A transformer with a brittle ferrite core lies over a circuit board and must be kept pressed down on its cooling pad. One of these parts holds each side; both sides use the same part.

Datum: centre of an M4 screw hole on the board's surface, x toward the core.

- The core's side face is at x = 16.1 mm, and its top 34.9 mm above the board.
- On top of the core lies a rubber cushion 7 mm long in x and 18 mm wide, 1.5 mm thick when free and 1.2 mm when squeezed.
- Press the cushion with about 90 N.
- Nothing hard may touch the core; keep 2 mm from its side.
- The board ends 8 mm behind the screw. The screw's head is 8 mm across.
- The transformer works at 80 kHz and gets warm.
- 80,000 a year.

The screw is low and the cushion high, so the natural shape is a Z: a foot on the board, an upright web and a lip over the core. Under load the lip's underside is 36.1 mm above the board, the core's height plus the squeezed cushion. The web stands 2.5 mm clear of the ferrite, and the lip covers the cushion's full 7 mm.

When free, the lip's underside is 0.3 mm lower, 35.8 mm above the board, to make up for the clamp's own spring. Lever squared, summed along the sheet from the edge of the screw's head to the middle of the cushion, is 2900 mm³, so 90 N lifts the lip by 90 N x 2900 mm³ / (70,000 MPa x 12 mm⁴) = 0.31 mm. The cushion needs another 0.3 mm. A lip made at 36.1 mm has only 0.3 mm for both, and presses with only about 45 N, half of what is needed. From 35.8 mm there is 0.6 mm for both, which gives 90 N x 0.6 mm / 0.61 mm = 89 N and lifts the lip to 36.1 mm.

The foot runs 6.5 mm behind the screw, so that it can lever against the board without passing its edge. At 18 x 2 mm, the foot carries 90 N x 15.6 mm / 12 mm³ = 117 MPa at the edge of the screw's head. Across the 4.5 mm hole it would be 196 MPa if the head gave no support. That is about this alloy's yield, so settling there is to be tested.

Aluminium 5052-H32 isn't magnetic, and bends to an inner radius of 2 mm without cracking. A progressive die pierces, notches and bends it from strip.

The part in CadQuery (millimetres):

```python
"""Core clamp. A Z from a screw of the board, at the origin, up over the core."""

import cadquery as cq

CLEAR = {3: 3.4, 4: 4.5, 5: 5.5, 6: 6.6, 8: 9}  # ISO 273 clearance holes
RUBBER_SET = 1.2
PILLAR_AT = [(x, z) for x in (206, 298) for z in (78, 308)]
TRANSFORMER_Z = 215
CLAMP_SCREW_AT = [(x, TRANSFORMER_Z) for x, _ in PILLAR_AT[::2]]
BRIDGE_X = 252
CORE_W = 59.8
CORE_LEG = 21.65
BOBBIN_FOOT = 24
CORE_T = CORE_LEG + 0.1
CORE_TOP = BOBBIN_FOOT + CORE_T / 2  # above the board
CLAMP_T, CLAMP_W, CLAMP_TOE, CLAMP_LIP, CLAMP_GAP = 2, 18, 6.5, 7, 2.5  # two clamps hold the core down by its outer legs
CLAMP_SPRING = 0.3  # 90 N bends the lip up by this much, so it is made lower

side = BRIDGE_X - CORE_W / 2 - CLAMP_SCREW_AT[0][0]
right = side - CLAMP_GAP  # faces of the web
left = right - CLAMP_T
low = CORE_TOP + RUBBER_SET - CLAMP_SPRING  # faces of the lip, when free
high = low + CLAMP_T
inner, outer = CLAMP_T, 2 * CLAMP_T  # bend radii

result = (
    cq.Workplane("XZ")
    .moveTo(-CLAMP_TOE, 0)
    .lineTo(right - outer, 0)
    .tangentArcPoint((right, outer), relative=False)
    .lineTo(right, low - inner)
    .tangentArcPoint((right + inner, low), relative=False)
    .lineTo(side + CLAMP_LIP, low)
    .lineTo(side + CLAMP_LIP, high)
    .lineTo(left + outer, high)
    .tangentArcPoint((left, high - outer), relative=False)
    .lineTo(left, CLAMP_T + inner)
    .tangentArcPoint((left - inner, CLAMP_T), relative=False)
    .lineTo(-CLAMP_TOE, CLAMP_T)
    .close()
    .extrude(CLAMP_W / 2, both=True)
    .edges("|Z and (<X or >X)")
    .fillet(2)
    .faces("<Z")
    .workplane(origin=(0, 0, 0))
    .hole(CLEAR[4])
)
```
